Each battery of a hand-held camera gimbal shows its charge when a key on its case is pressed. Design that key.

- It works through an opening of 7.4 × 9.4 mm, with corners of 1.2 mm radius, in a plastic wall 1.5 mm thick.
- A push switch on a circuit board is centred under the opening. Its top is 1.3 mm below the wall's inner face.
- The key goes in from inside, before the board, and must not come out through the opening.
- At rest it must not touch the switch.
- A finger should find it without looking, yet it should hardly stand out, since batteries are carried loose in bags.
- Outdoor use from -10 to 40 °C, in dust.
- Two per gimbal, 2,000 a year.

EPDM stays soft in the cold and stands up to weather, so the key is pressed from it in one piece.

The body is 7 × 9 mm at the wall's inner face, 0.2 mm clear of the opening on every side, and tapers toward its top. It ends 0.3 mm above the wall, enough to feel without catching on things.

Below the wall it widens to a skirt of 9 × 11 mm, 0.8 mm thick. This overlaps the opening's edge by 0.75 mm all round, so the key can't be pulled out, and it covers the gap against dust.

A stem 2.6 mm in diameter stands 0.3 mm below the skirt. Skirt and stem together take 1.1 of the 1.3 mm down to the switch, so 0.2 mm stays free at rest, as long as the skirt lies against the wall. A loose key would drop onto the switch, so the skirt's upper face is glued to the wall along one short side only, with no glue in the gap round the body. A finger then swings the key down to the switch like a flap; try the force this takes on the first keys. Glue all round would leave only the 0.2 mm of rubber across the gap free to bend, 0.8 mm thick, and the key would be far too stiff. The other three sides lie against the wall and part from it only during a press, under the finger. The mould parts under the skirt, the widest place, so both halves release.

CAD program (CadQuery, mm):

```python
"""Gauge key; z points out of the battery, and the wall's inner face lies at z = 55.5."""

import cadquery as cq

BOARD_T = 1.6
PACK_TOP = 57
PACK_WALL = 1.5
GAUGE_KEY_SIZE = (7, 9)
GAUGE_Z = 50.6
SWITCH_H, KEY_GAP = 2, 0.2
KEY_SKIRT = 0.8


def centred(length, width, radius):
    return cq.Sketch().rect(length, width).vertices().fillet(radius)


def drafted(levels):
    """A moulded form through (z, outline) levels."""
    outlines = [outline.moved(cq.Location((0, 0, z))) for z, outline in levels]
    return cq.Workplane("XY").placeSketch(*outlines).loft(ruled=True)


def peg(d, start, end):
    """A moulded boss, d across at its end, with draft toward its start."""
    height = abs(end - start)
    root = d + 0.025 * height
    return cq.Solid.makeCone(root / 2, d / 2, height, cq.Vector(0, 0, start), cq.Vector(0, 0, end - start))


def key(size, under, high, board):
    """A rubber key: its skirt lies under the case's face, and its stem stands just over the board's switch."""
    length, width = size
    skirt = drafted([(under - KEY_SKIRT, centred(length + 2, width + 2, 1)), (under, centred(length + 1.9, width + 1.9, 1))])
    top = drafted([(under, centred(length, width, 1)), (under + high, centred(length - 0.4, width - 1.2, 1))])
    stem = peg(2.6, under - KEY_SKIRT, board + BOARD_T + SWITCH_H + KEY_GAP)
    return skirt.union(top).union(cq.Workplane(obj=stem))


result = key(GAUGE_KEY_SIZE, PACK_TOP - PACK_WALL, PACK_WALL + 0.3, GAUGE_Z)
```
